- Joins the drawn brass lid of a compass to its case; the lid swings 180° and must stop there, lying flat.
- Datum: the hinge axis, with the lid open flat.
- Lid: a Ø63 cup whose centre is 33 mm from the axis and whose rim is level with it. Its outer face is 10.5 mm below, flat to radius 22, then sloping 16° up to the wall; outside, the bend at radius 22 is rounded to 4.8 mm and the corner at the wall to 2.5 mm. At the hinge the rim is notched, 24.4 mm wide and 2.4 mm deep, to clear the knuckles. A Ø1.55 locating hole is in the wall, 4.2 mm below the axis.
- Case side: one knuckle, Ø4 and 8.4 mm long, in the middle. Below it is a flat face in the upright plane through the axis, 24 mm wide, from 2.3 to 11 mm down.
- Pin: a Ø2 slotted spring pin, 24 mm long, which also brakes the lid.
- Worst load: 30 N down on the lid's tip, 85 mm from the axis.
- 3,000 a year, used outdoors.

The load is 30 × 85 = 2,550 N mm. If the stop were close to the axis, the pin would take a large force. So I let the whole leaf be the stop: its flat face meets the case's face at 180° and reaches down 10.5 mm. At that lower edge the force is about 245 N, which a 2 mm pin carries easily.

Two knuckles, each 7.7 mm long, stand either side of the middle one with 0.1 mm of play. Their bores are reamed in line, because the spring pin has to grip evenly to brake the lid.

The leaf is 24 mm wide and soldered to the lid. Its back is hollowed to the lid's wall and carried round the sloping shoulder, 9.5 mm from the axis, for a long joint. A small pin through the locating hole places it while the solder runs. It is milled from free-cutting brass bar.

The part in CadQuery (millimetres):

```python
"""Lid hinge."""

from math import radians, tan
import cadquery as cq

SOLDER_GAP = 0.05
HINGE_Y, HINGE_Z, HINGE_L = 33, 23, 24
KNUCKLE_R, KNUCKLE_MID, KNUCKLE_PLAY = 2, 8.4, 0.1
LEAF_GAP = 2.3
LID_LEAF_FOOT = 9.5
LEAF_PIN_D = 1.5
LID_PIN_Z = 18.8
PIN_D = 2
LID_D, LID_H, LID_T = 63, 10.5, 1.2  # half-hard strip
LID_CORNER, LID_FLAT, LID_SLOPE = 1.3, 22, 16


def cup_form(d, high, wall, corner, flat, slope):
    """The outside of a drawn cup that stands on z = 0; its bottom is flat to a radius, and rises from there."""
    rise = (d / 2 - flat) * tan(radians(slope))
    profile = (
        cq.Sketch()
        .polygon([(0, 0), (flat, 0), (d / 2, rise), (d / 2, high), (0, high), (0, 0)])
        .vertices(">X and (not >Y)")
        .fillet(corner + wall)
        .reset()
        .vertices("<Y and (not <X)")
        .fillet(4 * wall)
        .reset()
    )
    return cq.Workplane("XZ").placeSketch(profile).revolve(360, (0, 0, 0), (0, 1, 0))


LID_KNUCKLES = ((-HINGE_L / 2, -KNUCKLE_MID / 2 - KNUCKLE_PLAY), (KNUCKLE_MID / 2 + KNUCKLE_PLAY, HINGE_L / 2))
LEAF_HOLE = LEAF_PIN_D + SOLDER_GAP
wall = cup_form(LID_D, LID_H + KNUCKLE_R, LID_T, LID_CORNER, LID_FLAT, LID_SLOPE)

leaf = (
    cq.Workplane("XY")
    .box(HINGE_L, LID_LEAF_FOOT, LID_H - LEAF_GAP, centered=(True, False, False))
    .translate((0, -LID_LEAF_FOOT, -LID_H))
)
pin_hole = (
    cq.Workplane("XZ", origin=(0, 0, LID_PIN_Z - HINGE_Z))
    .circle(LEAF_HOLE / 2)
    .extrude(LID_LEAF_FOOT)
)
leaf = leaf.cut(pin_hole)

for x0, x1 in LID_KNUCKLES:
    knuckle = (
        cq.Workplane("YZ", origin=(x0, 0, 0))
        .circle(KNUCKLE_R)
        .extrude(x1 - x0)
    )
    neck = (
        cq.Workplane("YZ", origin=(x0, 0, 0))
        .moveTo(-KNUCKLE_R, -LEAF_GAP)
        .rect(KNUCKLE_R, LEAF_GAP, centered=False)
        .extrude(x1 - x0)
    )
    leaf = leaf.union(knuckle.union(neck))

bore = cq.Workplane("YZ", origin=(-HINGE_L / 2, 0, 0)).circle(PIN_D / 2).extrude(HINGE_L)

result = leaf.cut(bore).cut(wall.translate((0, -HINGE_Y, -LID_H)))
```
